Four servos steer an unmanned helicopter. Each needs a mount that hangs it from a deck or a frame side.

- Servo case: 40 × 20 mm, with lugs at both ends. Their holes stand 48 mm apart along the case and 10 mm across, for M3 × 8 screws through 2.5 mm lugs.
- The case goes on 7.5 mm beyond the lugs' mounting face, toward the horn.
- The supporting face is parallel to the case's long side, 20 mm from its middle line. Two M3 screws come through it, 28 mm apart and centred on the case's length, 3 mm from the lugs' mounting face toward the horn, and stand 8 mm proud.
- At three places the control link pulls with up to 200 N, square to the supporting face. It acts 35 mm from the case's middle along its length, and 17 mm out from the lugs' face. At the fourth it pulls as hard along the case, 45 mm from the supporting face.
- One design must serve all four places: 160 a year.

A flat U does the job: a 6 mm plate of 7075 with a 41 mm opening for the case. It is milled in outline, and only the two threads in its edge need a jig.

The lugs' screws leave 5.5 mm for thread, which sets the 6 mm. The two legs are 8.5 mm wide and carry the four M3 threads. The fourth side stays open, since no screw needs it.

The bridge is 8.5 mm deep, so the supporting screws get their full 8 mm of thread and stop short of the case.

The link acts 14 mm from the plate's middle and tries to tip it over its 6 mm edge: 200 × 14 / 3 / 2 = 467 N per screw. The 35 mm offset adds 200 × 35 / 28 = 250 N, and the direct pull 100 N. Together that is about 0.8 kN on 5 mm², or 160 MPa, which an M3 steel screw carries. The lengthwise pull at the fourth place gives less: 200 × 45 / 28 = 320 N.

The part in CadQuery (millimetres):

```python
"""Servo bracket. The origin is on the case's middle line, in the middle of the plate: 3 mm from the lugs' mounting face. The supporting face is at y = 20."""

import cadquery as cq

SERVO_HOLES = (48, 10)
BRACKET_T, BRACKET_EDGE, BRACKET_SCREWS = 6, 20, 28

case_gap = (
    cq.Workplane("XY")
    .box(41, 21.5, BRACKET_T)
    .translate((0, 0.75, 0))
    .edges("|Z and >Y")
    .fillet(2.5)
)

screw_holes = (
    cq.Workplane("XZ", origin=(0, BRACKET_EDGE, 0))
    .pushPoints([(-BRACKET_SCREWS / 2, 0), (BRACKET_SCREWS / 2, 0)])
    .circle(3 / 2)
    .extrude(10)
)

bracket = (
    cq.Workplane("XY", origin=(0, 0, -BRACKET_T / 2))
    .polyline([(29, -10), (29, 10), (19, BRACKET_EDGE), (-19, BRACKET_EDGE), (-29, 10), (-29, -10)])
    .close()
    .extrude(BRACKET_T)
    .edges("|Z")
    .edges(">>Y[1]")
    .fillet(3)
    .edges("|Z and <Y")
    .fillet(2)
    .cut(case_gap)
    .faces(">Z")
    .workplane(origin=(0, 0, 0))
    .rarray(*SERVO_HOLES, 2, 2)
    .hole(3)
    .cut(screw_holes)
)

result = bracket
```
